- Joins the pelvis of a small walking robot to its torso, and is the floor under its 70 g battery.
- Zero is midway between the hip axes: x left, y back, z up, in mm.
- Pelvis plate below: top face z 18.5, M2 threads at (±14.5, ±8.5).
- Torso sides: inner faces x ±31, with Ø2.2 holes at y -20.5, -13 and 0, z 24.5.
- Chest cover: its lip, up to 61.5 wide, needs support at z 21.5 and a stop at y -23.5.
- Battery: two foam mats 20 x 7, centred at (±16.2, -13.9). A loose connector lies between y -6.2 and 4.2.
- Room: two upright walls come down to z 20.5. The one at y -8.5 stays within x ±26.8 up to z 28.5; the other is at y 4.5.
- Load: both thigh drives at stall, 0.44 N m about x.
- Dry rooms. 500 a year.

The tray has to turn a flat joint at the pelvis into two upright joints at the torso's sides, so it is a shallow channel: 1 mm 5052-H32, laser-cut, with both rims bent up.

It is 61.5 wide over the rims, 0.25 a side less than the torso, to go in despite the scatter of the bends. The floor is 1 mm thick and stays 1 mm below the upright walls. It has four 2.2 holes over the pelvis plate's threads.

Each rim has three M2 threads. At 0.44 N m, the outer two, 20.5 apart, take 440 / 2 / 20.5 = 11 N each, a small shear load for an M2 screw.

The front end of each rim is stepped. A ledge at z 21.5 carries the chest's lip, and the rim behind it, from y -23.5, is the stop. That saves a separate catch. The rims end at y 4, in front of the rear wall.

The model, in FreeCAD:

```python
"""Pelvis tray. The floor of the battery bay. The steps at the front of its rims are the chest's ledge and stop"""

import FreeCAD as App
import Part
from FreeCAD import Vector
from math import cos, tan

T, BEND_R = 1.0, 1.0
SETBACK = BEND_R + T                    # from the outer corner of a square bend to the flat
TAPPED, CLEAR = 2.0, 2.2
PLAY = 0.1
NEST = 0.25                             # a side, between two bent channels that go into each other
SERVO_W = 11.8
SERVO_H = 24.0
SERVO_END = SERVO_W / 2                 # output axis to the near end
POCKET = SERVO_H + 1.0
HORN_FACE = 8.1
SPACER_H = 2.0
PIVOT_GAP = SPACER_H + PLAY
SPAN = PIVOT_GAP + T + POCKET + HORN_FACE
CHEEK = SPAN / 2                        # half the inside length, along y, of the hip brackets under the pelvis plate
YOKE_H = 16.5
HIP_X = 19.0
SHOULDER_Y = -1.5
SIDE = 31.0                             # middle to the inner face of the torso's sides
INNER = SIDE - NEST
FRAME_Y = (-22.5, 14.0)
PELVIS_T = 2.0
FLOOR = YOKE_H + PELVIS_T
TRAY_SCREWS = [(y, 24.5) for y in (-20.5, -13.0, 0.0)]
PARTITION_Y = SHOULDER_Y - SERVO_END - PLAY - T
CHEST_LOW = 21.5
CHEST_STOP = FRAME_Y[0] - 1             # the chest's lip butts the tray's rims here
PELVIS_SCREWS = [(x, y) for x in (-14.5, 14.5) for y in (PARTITION_Y, -PARTITION_Y)]
X = Vector(1, 0, 0)
Z = Vector(0, 0, 1)


def at_x(x):
    """Placement, of a plate drawn in (y, z), for a wall from x to x + T."""
    return App.Placement(Vector(x, 0, 0), App.Rotation(Vector(1, 1, 1), 120))


def at_z(z):
    """Placement, of a plate drawn in (x, y), for a wall from z to z + T."""
    return App.Placement(Vector(0, 0, z), App.Rotation())


def outline(*nodes):
    """A face, anticlockwise through corners (x, y) and rounded corners (x, y, r)."""
    corners = [Vector(n[0], n[1], 0) for n in nodes]
    ways = [(b - a).normalize() for a, b in zip(corners, corners[1:] + corners[:1])]
    starts, ends, arcs = [], [], []
    for k, node in enumerate(nodes):
        start = end = corners[k]
        arc = None
        if len(node) == 3:
            r = node[2]
            half = ways[k - 1].getAngle(ways[k]) / 2
            start = corners[k] - ways[k - 1] * (r * tan(half))
            end = corners[k] + ways[k] * (r * tan(half))
            middle = corners[k] + (ways[k] - ways[k - 1]).normalize() * (r / cos(half) - r)
            arc = Part.Arc(start, middle, end).toShape()
        starts.append(start)
        ends.append(end)
        arcs.append(arc)
    edges = []
    for k, arc in enumerate(arcs):
        if arc:
            edges.append(arc)
        edges.append(Part.LineSegment(ends[k], starts[(k + 1) % len(nodes)]).toShape())
    return Part.Face(Part.Wire(edges))


def both_sides(*nodes):
    """An outline that is symmetric in its first coordinate, from the nodes of its right half, bottom to top."""
    return outline(*nodes, *[(-n[0], *n[1:]) for n in reversed(nodes)])


def holes(d, *points):
    return [Part.makeCylinder(d / 2, T + 2, Vector(x, y, -1)) for x, y in points]


def bend(corner, a, b, length):
    """A square bend whose legs run from the outer corner along a and b. It goes on for a length along y."""
    middle = (a + b).normalize()
    centre = corner + (a + b) * SETBACK
    inner, outer = [Part.Arc(centre - b * r, centre - middle * r, centre - a * r).toShape() for r in (BEND_R, SETBACK)]
    lines = [Part.LineSegment(centre - leg * BEND_R, centre - leg * SETBACK).toShape() for leg in (a, b)]
    section = Part.Face(Part.Wire([inner, lines[0], outer, lines[1]]))
    return section.extrude(Vector(0, length, 0))


y0, y1, flat, root, top = CHEST_STOP - 2, 4.0, INNER - SETBACK, FLOOR + SETBACK, 27.5

floor = both_sides((flat - 6, y0 + 4, 2), (flat - 2, y0, 1), (flat, y0), (flat, y1), (flat - 1.5, y1), (HIP_X + 3, CHEEK - 1, 2))
floor = floor.extrude(Z * T).cut(holes(CLEAR, *PELVIS_SCREWS))
floor = floor.transformed(at_z(FLOOR).toMatrix())

rim = outline((y0, root), (y1, root), (y1, top, 2), (CHEST_STOP, top, 2), (CHEST_STOP, CHEST_LOW), (y0, CHEST_LOW, 0.5))
rim = rim.extrude(Z * T).cut(holes(TAPPED, *TRAY_SCREWS))
rims = [rim.transformed(at_x(x).toMatrix()) for x in (INNER - T, -INNER)]

bends = [bend(Vector(s * INNER, y0, FLOOR), X * -s, Z, y1 - y0) for s in (-1, 1)]

result = floor.multiFuse(bends + rims).removeSplitter()
Part.show(result)
```
